Between the tube of an artificial leg's shank and the socket that holds the stump sits this adapter, 150 a year. Its datum is the centre of the tube's upper end; the tube is 30 mm outside and comes from below. The socket's flat base is centred 17.5 mm behind and 9 mm above the datum and leans forward 5 degrees. Four countersunk M6 × 30 screws on a 36 mm square about that centre run up through the socket's 14 mm floor into a metal lock, and need at least 10 mm of thread there. A 7.5 mm locking pin may come just through the base at its centre, and sweat there must drain into the tube. The worst load is 3,098 N upright, 135 mm ahead of the tube's axis, and the grip on the tube must hold 50 N m yet allow turning when loosened.

The lean and offset go into one solid wedge plate, milled from 7075-T6: outline and collar square to the tube, top face and screw holes square to the socket. The plate is 9 mm thick on the socket's axis, about 5 mm at its front edge and 12 at its rear.

I stand the square of holes on a corner. The front screw then falls inside the collar's bore and goes in before the tube does. Each head sits 5 mm under the face, which leaves 11 mm of thread in the lock.

Below hangs a 30 mm slit collar with a wall of about 3 mm and one M5 pinch screw. Its lug is cut back behind the screw, so that the force reaches the tube, and its root has an R3 blend. I estimate 444 MPa in the plate at the worst load, against 503; this needs testing. A 14 mm recess clears the pin, and a 10 mm hole drains it.

CAD program (OpenSCAD, mm):

```openscad
/*
Socket clamp. Offset four-hole plate on a tube clamp, its face square to the limb's axis; origin in the middle of the pylon's stop.
*/

$fn = 192;

eps = 0.01;

RECEIVER_D = 50;
DIAGONALS = [45:90:359];
TUBE_D = 30;
LEAD_IN = 0.5;
BORE = TUBE_D + 0.04;  // a close sliding fit, which the pinch screw can take up
COLLAR_D = 36;
COLLAR_L = 30;
COLLAR_BLEND = 3;
LUG_W = 16;
LUG_BLEND = 5.5;
PINCH_D = 5;
PINCH_HOLE = 5.5;
PINCH_SPOT = 9;
PINCH_X = 19.5;
PINCH_IN = 7.5;
SLIT = 1.5;
SAW_D = 32;
SAW_X = 29.5;
SAW_IN = 12.5;
RELIEF_D = 8;  // the slit ends in this hole, so that the collar closes and doesn't crack
RELIEF_IN = 22;
WAIST_X = 17;  // behind the screw the lug is cut back to the collar's wall, so that the screw's force reaches the tube
WAIST_IN = 21;
WAIST_L = 12;
WAIST_R = 5.5;
SOCKET_X = 17.5;
FLEXION = 5;
HOLES = 36;
HOLES_TURN = 45;  // the square stands on a corner, so that the front screw goes in through the collar's bore
PLATE_T = 9;  // thickness on the limb's axis
PLATE_R = 9;  // corner radius
PLATE_NOSE = [16, 10];  // centre of a front corner
PIN_ROOM_D = 14;  // room under the liner's pin, which drains into the pylon
PIN_ROOM_H = 3;
DRAIN_D = 10;
DRAIN_X = -7;
CSK_HOLE = 6.6;
CSK_HEAD = 13.44;
CSK_WELL = 14;
CSK_GRIP = 5;
HOLES_R = HOLES / sqrt(2);
PLATE_X = -SOCKET_X - PLATE_T * tan(FLEXION);  // where the limb's axis leaves its underside; the clamp's +x is forward
PLATE_CORNERS = [
    PLATE_NOSE,
    [PLATE_X, HOLES_R],
    [PLATE_X - HOLES_R, 0],
    [PLATE_X, -HOLES_R],
    [PLATE_NOSE[0], -PLATE_NOSE[1]]
];

// A wall at distance r that flares by the blend below z = length; side = -1 flares inward.
function flare(r, length, side = 1) = [
    for (a = [0:5:90])
        [r + side * COLLAR_BLEND * (1 - cos(a)), length - COLLAR_BLEND + COLLAR_BLEND * sin(a)]
];

// The socket's base, as the clamp has it.
module on_plate_face() {
    translate([-SOCKET_X, 0, PLATE_T]) rotate([0, FLEXION, 0]) children();
}

module plate_outline() {
    hull()
        for (corner = PLATE_CORNERS)
            translate(corner) circle(r = PLATE_R);
}

// Clearance hole, countersink and well of a plate screw; the head's rim is at z = 0.
module screw_seat() {
    rotate_extrude()
        polygon([
            [0, -PLATE_T],
            [CSK_WELL / 2, -PLATE_T],
            [CSK_WELL / 2, 0],
            [CSK_HEAD / 2, 0],
            [CSK_HOLE / 2, (CSK_HEAD - CSK_HOLE) / 2],
            [CSK_HOLE / 2, CSK_GRIP + 1],
            [0, CSK_GRIP + 1]
        ]);
}

module plate() {
    difference() {
        linear_extrude(2 * PLATE_T) plate_outline();
        translate([DRAIN_X, 0, -eps]) cylinder(d = DRAIN_D, h = 2 * PLATE_T + 2 * eps);
        on_plate_face() {
            translate([-2 * RECEIVER_D, -2 * RECEIVER_D, 0])
                cube([4 * RECEIVER_D, 4 * RECEIVER_D, 3 * PLATE_T]);
            translate([0, 0, -PIN_ROOM_H]) cylinder(d = PIN_ROOM_D, h = PIN_ROOM_H + 1);
            for (turn = DIAGONALS)
                rotate([0, 0, HOLES_TURN + turn]) translate([HOLES_R, 0, -CSK_GRIP]) screw_seat();
        }
    }
}

// The collar's wall and its lug, solid, with the blend at the root.
module collar_body(length) {
    blend_y = LUG_W / 2 + LUG_BLEND;
    blend_x = sqrt(pow(COLLAR_D / 2 + LUG_BLEND, 2) - pow(blend_y, 2));
    flank = concat([[LUG_W / 2, 0]], flare(LUG_W / 2, length));

    rotate_extrude()
        polygon(concat([[0, 0], [COLLAR_D / 2, 0]], flare(COLLAR_D / 2, length), [[0, length]]));

    // lug
    rotate([90, 0, 90])
        linear_extrude(RECEIVER_D)
            polygon(concat(flank, [for (i = [len(flank) - 1:-1:0]) [-flank[i][0], flank[i][1]]]));

    // hollow corners between lug and collar
    difference() {
        linear_extrude(length)
            polygon([[0, 0], [blend_x, -blend_y], [blend_x, blend_y]]);
        for (side = [-1, 1])
            translate([blend_x, side * blend_y, 0])
                rotate([0, 0, 180 / $fn])  // a flat toward the lug
                    rotate_extrude()
                        polygon(concat(
                            [[0, -1], [LUG_BLEND, -1]],
                            flare(LUG_BLEND, length, -1),
                            [[LUG_BLEND - COLLAR_BLEND, length + 1], [0, length + 1]]
                        ));
    }
}

// A slit tube clamp, its mouth at z = 0 and its bore toward +z, with the lug for its pinch screw on the +x side; its root ends in a blend.
module collar(length) {
    difference() {
        intersection() {
            collar_body(length);
            cylinder(d = RECEIVER_D, h = length);
        }

        // bore and its lead-in
        translate([0, 0, -1]) cylinder(d = BORE, h = length + 2);
        translate([0, 0, -eps])
            cylinder(r1 = BORE / 2 + LEAD_IN + eps, r2 = BORE / 2 - eps, h = LEAD_IN + 2 * eps);

        // slit
        hull()
            for (z = [-SAW_IN, SAW_IN])
                translate([SAW_X, 0, z]) rotate([90, 0, 0])
                    cylinder(d = SAW_D, h = SLIT, center = true);

        // relief
        translate([0, 0, RELIEF_IN]) rotate([0, 90, 0]) cylinder(d = RELIEF_D, h = RECEIVER_D);

        // waist
        hull()
            for (x = [WAIST_X + WAIST_R, WAIST_X + LUG_W - WAIST_R], side = [-1, 1])
                translate([x, 0, WAIST_IN + side * (WAIST_L / 2 - WAIST_R)]) rotate([90, 0, 0])
                    cylinder(r = WAIST_R, h = 2 * LUG_W, center = true);
    }
}

// Spot face, clearance hole and thread of a pinch screw at that height.
module pinch_hole(z) {
    translate([PINCH_X, 0, z]) {
        translate([0, -LUG_W / 2, 0]) rotate([90, 0, 0]) cylinder(d = PINCH_SPOT, h = LUG_W);
        rotate([90, 0, 0]) cylinder(d = PINCH_HOLE, h = LUG_W);
        translate([0, -eps, 0]) rotate([-90, 0, 0]) cylinder(d = PINCH_D, h = LUG_W);
    }
}

difference() {
    union() {
        plate();
        translate([0, 0, -COLLAR_L]) collar(COLLAR_L);
    }
    pinch_hole(PINCH_IN - COLLAR_L);
}
```
